An outdoor 10 kV bushing is a hollow porcelain with a live brass stem through it. Rain must be kept off the rubber seal at its top, and the seal kept pressed.

Heights are from the porcelain's top face:

1. The porcelain's neck is 44 mm in diameter.
2. The seal lies on that face: 36 mm outside, 4.8 mm thick when pressed.
3. The stem is 12.7 mm in diameter here, and M12 from 17 mm up. A nut on a 24 mm washer presses everything down; the washer needs a flat seat 28 mm up.
4. The part touches live metal and stands in sun, rain and frost for decades.
5. Fired ceramic neighbours vary by 3% in size and carry 0.2 mm of glaze.

900 are needed a year.

Decades of weather on live metal point to glazed porcelain, the same material as the neck below. The cap is turned from a clay blank, then glazed and fired, so every fit has to allow for shrinkage.

A 48 mm recess drops over the 44 mm neck and hangs 4 mm below its top, so rain drips off outside the joint. If the cap fires 3% small and the neck 3% large, the 4 mm difference shrinks by 2.8 mm, and glaze takes 0.8 mm more; they still don't touch. The 14 mm bore clears the 12.7 mm stem in the same way.

The recess's roof presses on the seal alone. Above it stand 23 mm of solid porcelain, loaded mainly in compression by the nut. The outside is 63 mm across, with a 15 mm crown radius that sheds water and leaves a 33 mm flat for the washer.

CAD program (CadQuery, mm):

```python
"""HV porcelain cap. Heights are from the top of the tank's cover: the porcelain's top face, the brief's datum, is at z = 232."""

import cadquery as cq

HV_NECK_Z = 232
PORCELAIN_EDGE = 2
HV_CAP_BORE = 14
HV_CAP_RECESS = 48
HV_CAP_D, HV_CAP_Z, HV_CAP_TOP, HV_CAP_LIP_R, HV_CAP_CROWN_R = 63, 228, 260, 7, 15
STEM_SEAL = 4.8

bore, rim, recess, roof = HV_CAP_BORE / 2, HV_CAP_D / 2, HV_CAP_RECESS / 2, HV_NECK_Z + STEM_SEAL
edge = PORCELAIN_EDGE / 2

result = (
    cq.Workplane("XZ")
    .moveTo(bore, roof)
    .lineTo(recess - edge, roof)
    .tangentArcPoint((edge, -edge))
    .lineTo(recess, HV_CAP_Z)
    .lineTo(rim - HV_CAP_LIP_R, HV_CAP_Z)
    .tangentArcPoint((HV_CAP_LIP_R, HV_CAP_LIP_R))
    .lineTo(rim, HV_CAP_TOP - HV_CAP_CROWN_R)
    .tangentArcPoint((-HV_CAP_CROWN_R, HV_CAP_CROWN_R))
    .lineTo(bore, HV_CAP_TOP)
    .close()
    .revolve(360, (0, 0, 0), (0, 1, 0))
)
```
